The video antenna of a racing quadcopter screws to a socket, and the socket needs a small plate to sit in.

- The socket is an SMA bulkhead type with a 1/4-36 thread and a nut.
- The plate spans between two upright side plates, 1.5 mm thick, with inner faces 28.2 mm apart.
- Each side plate has a slot for it, 8.96 mm long and 1.6 mm wide, with relieved ends.
- Screws elsewhere pull the side plates inward, and they can give 0.05 mm each.
- It carries no screws of its own, and must not rattle or work loose when the antenna is knocked.
- It must not screen the antenna.
- 3,000 a year.

With no screws allowed, the plate is held by its own shape. A tab at each end, 9 mm wide, presses into a slot of 8.96 mm. Beside the tabs are shoulders 28.3 mm apart, 0.1 mm more than the gap, so the side plates pinch them when their screws are tightened. The plate is then tight in both directions.

A router leaves a radius in an inside corner, and that would keep the shoulders from seating. Small relief slots at the roots of the tabs remove it. The tabs' corners are rounded by 0.5 mm to lead them in.

I rout it from 1.5 mm phenolic laminate, which lets radio through and fits the 1.6 mm slot with 0.1 mm to spare. The plate is 14.4 mm deep and bulges to 16.4 mm in the middle, which leaves about 5 mm of sheet round the 6.5 mm hole for the socket's nut.

CAD program (CadQuery, mm):

```python
"""Antenna plate."""

import cadquery as cq

CHEEK_T = 1.5
RAIL_GAP, RAIL_T = 21, 5
SEAT_DEPTH = CHEEK_T - 0.1  # each side plate, or cheek, lies this deep in the outer face of a rail
CHEEK_X = RAIL_GAP / 2 + RAIL_T - SEAT_DEPTH
ANTENNA_W, ANTENNA_BULGE, ANTENNA_BULGE_R = 14.4, 1, 12
SMA_HOLE = 6.5  # SMA bulkhead socket, 1/4-36
TAB_W = 9
TAB_LEAD = 0.5
RELIEF_W = 1.3
SHOULDER_NIP = 0.05  # the side screws draw each cheek this far onto a shoulder

shoulder, tip = CHEEK_X + SHOULDER_NIP, CHEEK_X + CHEEK_T
bulge_centre = ANTENNA_W / 2 + ANTENNA_BULGE - ANTENNA_BULGE_R

bulge = (
    cq.Workplane("XY")
    .center(0, bulge_centre)
    .circle(ANTENNA_BULGE_R)
    .extrude(CHEEK_T)
    .intersect(cq.Workplane("XY").center(0, -bulge_centre).circle(ANTENNA_BULGE_R).extrude(CHEEK_T))
)
tabs = cq.Workplane("XY").rect(2 * tip, TAB_W).extrude(CHEEK_T).edges("|Z").fillet(TAB_LEAD)
reliefs = (
    cq.Workplane("XY")
    .rarray(2 * shoulder - RELIEF_W / 2, TAB_W + RELIEF_W, 2, 2)
    .slot2D(RELIEF_W / 2 + RELIEF_W, RELIEF_W)
    .extrude(CHEEK_T)
)

plate = (
    cq.Workplane("XY")
    .rect(2 * shoulder, ANTENNA_W)
    .extrude(CHEEK_T)
    .edges("|Z")
    .fillet(0.5)
    .union(bulge)
    .edges("|Z")
    .edges(cq.selectors.BoxSelector((-shoulder / 2, -ANTENNA_W, -1), (shoulder / 2, ANTENNA_W, CHEEK_T + 1)))
    .fillet(5)
    .union(tabs)
    .cut(reliefs)  # lets the shoulders seat
    .faces(">Z")
    .workplane(origin=(0, 0, 0))
    .hole(SMA_HOLE)
)

result = plate
```
